This pin is the upper hinge on which a tractor's log grapple hangs and swings, through about 90 degrees in all. Take the middle of the boom's boss as datum, along the pin.

The boss is 138 mm long, with a greased bush of 25 mm bore and 20 mm length flush in each end. A yoke straddles it: 8 mm arms, inner faces at ±70 mm, reamed to 25 mm. Collars of the same bore, welded outside the arms, end at −101 and +92 mm. The pin must stay still in the yoke and turn in the bushes. For that the longer collar has a 6 mm cross hole at −91 mm, for a spring pin.

The hanging load is 7.65 kN, with jolts on rough ground. Grit gets in, and the hinge is never still while driving. We build 300 grapples a year.

Wear sets the material here, not strength. Each bush carries half the load about 15 mm from the middle of its yoke arm, so the pin bends with 3.8 kN × 15 mm = 57 N m, or 38 MPa. Constant swinging in grit would soon score a soft surface. I therefore take 42CrMo4, turned, induction-hardened and ground, with zinc plating against rust.

The diameter is 24.95 mm, which leaves 0.05 mm in the 25 mm bores. The length is 195 mm, from −102 to +93 mm, so 1 mm stands out of each collar and both collars are used in full.

The 6 mm cross hole lies 11 mm from one end, in line with the longer collar's. The spring pin through it stops both turning and sliding, so the pin needs no head and can be driven out from either side. Chamfers of 1.5 mm lead it through bushes and collars.

The part in build123d (millimetres):

```python
"""Nose pin, along +Z from its end in the longer collar, which lies at -102 mm from the middle of the boss."""

import math
from build123d import *

PLAY = 0.05  # running clearance, taken off the shaft
LEAD_IN = 1  # how far the pin stands out of each collar
PIN_D = 25
YOKE_HALF = 78
LONG_COLLAR, SHORT_COLLAR, SPRING_PIN_D, SPRING_PIN_AT = 23, 14, 6, 13
X = Vector(1, 0, 0)
Z = Vector(0, 0, 1)
UP = (Align.CENTER, Align.CENTER, Align.MIN)


def tan(angle):
    return math.tan(math.radians(angle))


def at(origin, z=Z, x=None):
    return Plane(origin, x_dir=x, z_dir=z).location


def turn(*profile, start=(0, 0, 0), way=Z, mode=Mode.ADD):
    """Revolves a half section (radius, height) about the axis from start."""
    with BuildSketch(Plane.XZ) as half:
        Polygon(*profile, align=None)
    revolve(at(start, way) * half.sketch, Axis(start, way), mode=mode)


def drill(start, way, d, depth, flat=False):
    """A drilled hole, with the drill's 140 degree point."""
    turn((0, 0), (d / 2, 0), (d / 2, depth), (0, depth + (0 if flat else d / 2 * tan(20))), start=start, way=way, mode=Mode.SUBTRACT)


NOSE_PIN_L = 2 * YOKE_HALF + LONG_COLLAR + SHORT_COLLAR + 2 * LEAD_IN
NOSE_PIN_HOLE = LEAD_IN + LONG_COLLAR - SPRING_PIN_AT

with BuildPart() as pin:
    Cylinder((PIN_D - PLAY) / 2, NOSE_PIN_L, align=UP)
    chamfer(pin.edges().filter_by(GeomType.CIRCLE), 1.5)
    drill((PIN_D / 2, 0, NOSE_PIN_HOLE), -X, SPRING_PIN_D, PIN_D)

result = pin.part
```
